Each axle of a small buggy is driven through a right-angle gear pair with a 3:1 reduction. Design the small gear. The datum is the point where the two axes cross.

- The large gear has 30 straight teeth of module 1.25 and 22.5° pressure angle, between radii of 14.4 and 18.3 mm. They stand 0.8 of the module above the pitch cone, and are 0.24 mm thinner than half the pitch.
- The shaft is 5 mm in diameter, with a 2 mm cross pin at 21 mm.
- A ball bearing's inner ring, 6.6 mm across, faces the gear at 23.5 mm. The gear must not rub on the outer ring.
- The housing's bore is 14.6 mm up to 19.3 mm, and 10 mm beyond.
- Worst torque is 0.47 N·m, with the motor stalled against one axle. The pair is greased.
- Make ten a year.

A 3:1 ratio against 30 teeth gives 10 teeth. At stall they carry 0.47 N·m / 5.5 mm = 85 N on the 4.1 mm of face that meshes, about 93 MPa at the root. That is too much for a plastic but easy for steel. Free-cutting steel is turned, reamed and then tooth-milled; it is not hardened, so wear has to be watched.

The teeth start 14.4 mm from the datum, level with the large gear's inner edge, and end in a back face at 18.6. The outside is held to 14 mm, which leaves 0.3 mm all round in the housing.

Behind the teeth an 8.6 mm hub passes the 10 mm bore and gives the cross pin 1.8 mm of wall on each side of the shaft. The last 0.4 mm steps down to 6.4 mm, so only the bearing's inner ring is touched. The shaft's bore is 5.02 mm.

The model, in FreeCAD:

```python
"""Bevel pinion."""

import FreeCAD as App
import Part
from FreeCAD import Vector
from math import acos, asin, atan2, cos, hypot, pi, radians, sin, tan

LEAD = 0.3
SHAFT_D = 5
BEVEL_MODULE = 1.25
CROWN_TEETH = 30
PINION_TEETH = 10
BEVEL_PRESSURE, BEVEL_ADDENDUM, BEVEL_FOOT, ROOT_R = 22.5, 0.8, 0.85, 0.5  # heights in modules; the root fillet lies below the foot
PINION_PIN_AT, PINION_HUB_D, PINION_BEARINGS = 21, 8.6, (23.5, 28.5)
PINION = (PINION_TEETH, CROWN_TEETH, -0.05, 14.4, 7, 18.6)
ORIGIN, AXIS = Vector(0, 0, 0), Vector(0, 0, 1)


def cone_angle(gear, height=0):
    """Half the angle of a bevel gear's cone that lies so many modules above its pitch cone."""
    teeth, mate = gear[:2]
    return atan2(teeth, mate) + atan2(2 * height, hypot(teeth, mate))


def bevel_blank(gear):
    """From the toe along the tip cone to the back; the apex is the origin."""
    toe, outside, back = gear[3:]
    slope = tan(cone_angle(gear, BEVEL_ADDENDUM))
    rim = outside / slope
    tip_cone = Part.makeCone(toe * slope, outside, rim - toe, Vector(0, 0, toe))
    return tip_cone.fuse(Part.makeCylinder(outside, back - rim, Vector(0, 0, rim))).removeSplitter()


def bevel_flank(gear, heel):
    """Foot, start, pitch point and tip of the spherical involute beside the gap on x, just beyond the toe or the heel."""
    teeth, mate, thinning, toe, outside, back = gear
    foot, pitch, tip = (cone_angle(gear, height) for height in (-BEVEL_FOOT, 0, BEVEL_ADDENDUM + 0.1))
    base = asin(sin(pitch) * cos(radians(BEVEL_PRESSURE)))
    rolled = lambda cone: acos(cos(cone) / cos(base)) / sin(base) - acos(tan(base) / tan(cone)) if cone > base else 0
    z = back + 0.1 if heel else toe - 0.05
    points = []
    for cone in (foot, max(base, (3 * foot + pitch) / 4), pitch, tip):
        half = (pi / 2 + thinning / BEVEL_MODULE) / teeth + rolled(cone) - rolled(pitch)
        points.append(Vector(z * tan(cone) * cos(half), z * tan(cone) * sin(half), z))
    return points


def bevel_gap(gear, heel):
    """The section of that gap, with the fillets that the cutter leaves."""
    foot, *involute = bevel_flank(gear, heel)
    rim = [Vector(-sin(turn), cos(turn) - 1, 0) * ROOT_R for turn in (pi / 2, pi / 4, 0)]
    side = [foot + p for p in rim] + involute
    other = [Vector(p.x, -p.y, p.z) for p in side]
    above = (side[-1] + other[-1]) - (side[-2] + other[-2]) * 0.5
    p = side + [above] + other[::-1]
    curves = [
        Part.Arc(p[0], p[1], p[2]),
        Part.LineSegment(p[2], p[3]),
        Part.Arc(p[3], p[4], p[5]),
        Part.LineSegment(p[5], p[6]),
        Part.LineSegment(p[6], p[7]),
        Part.Arc(p[7], p[8], p[9]),
        Part.LineSegment(p[9], p[10]),
        Part.Arc(p[10], p[11], p[12]),
        Part.LineSegment(p[12], p[0]),
    ]
    return Part.Wire([curve.toShape() for curve in curves])


def bevel_teeth(gear):
    """A straight bevel gear about z, with a gap on x."""
    gap = Part.makeLoft([bevel_gap(gear, heel) for heel in (False, True)], True, True)
    wheel = bevel_blank(gear)
    for k in range(gear[0]):
        wheel = wheel.cut(gap.rotated(ORIGIN, AXIS, 360 * k / gear[0]))
    return wheel


back, end = PINION[-1], PINION_BEARINGS[0]
hub = Part.makeCylinder(PINION_HUB_D / 2, end - 0.4 - back, Vector(0, 0, back))
collar = Part.makeCylinder(3.2, 0.4, Vector(0, 0, end - 0.4))
pinion = bevel_teeth(PINION).fuse(hub.fuse(collar)).removeSplitter()

# The shaft's hole, with a lead-in at the bearing's end
bore_r = (SHAFT_D + 0.02) / 2
pinion = pinion.cut(Part.makeCylinder(bore_r, end))
pinion = pinion.cut(Part.makeCone(bore_r - LEAD, bore_r + LEAD, 2 * LEAD, Vector(0, 0, end - 2 * LEAD)))
pinion = pinion.cut(Part.makeCylinder(1, 2 * PINION_HUB_D, Vector(-PINION_HUB_D, 0, PINION_PIN_AT), Vector(1, 0, 0)))

result = pinion
Part.show(result)
```
